What fixes the magnet of a small car ornament to the dashboard?

The magnet is a nickel-plated disc, 18 mm across. It lies flush in the ornament's flat foot, which is 24.7 mm across. The dashboard is grained plastic and may be uneven by 0.3 mm over the magnet's width.

Requirements:

- hold when the ornament is lifted off, with a pull of about 9 N, and against 1.8 N sideways;
- keep the foot from rubbing on the dashboard when the ornament is turned by hand;
- stay unseen under the foot, adding no more than 1.5 mm of height;
- be fitted by the owner without tools or curing;
- bear -10 to 60 °C air and a sun-heated dashboard;
- 20,000 a year.

Grain and unevenness rule out a thin film adhesive, which would touch only the peaks. I choose double-sided acrylic foam, which flows into the grain and keeps its hold in heat better than rubber adhesives.

It is 1 mm thick. That takes up 0.3 mm of unevenness and holds the foot 1 mm clear of the dashboard, so turning the ornament does not scuff the plastic.

The pad has the magnet's own diameter, 18 mm. This uses all the surface there is, 254 mm², and nothing sticks out to gather dust. Lifting off with 9 N loads it with 9 / 254 = 0.035 MPa, so it stays behind with the magnet.

A plain disc is die cut from sheet, and the owner only peels off the liner and presses it down.

The part in build123d (millimetres):

```python
"""Dashboard pad."""

from build123d import *

MAGNET_D = 18
PAD_T = 1
STANDING = (Align.CENTER, Align.CENTER, Align.MIN)

with BuildPart() as pad:
    Cylinder(MAGNET_D / 2, PAD_T, align=STANDING)

result = pad.part
```
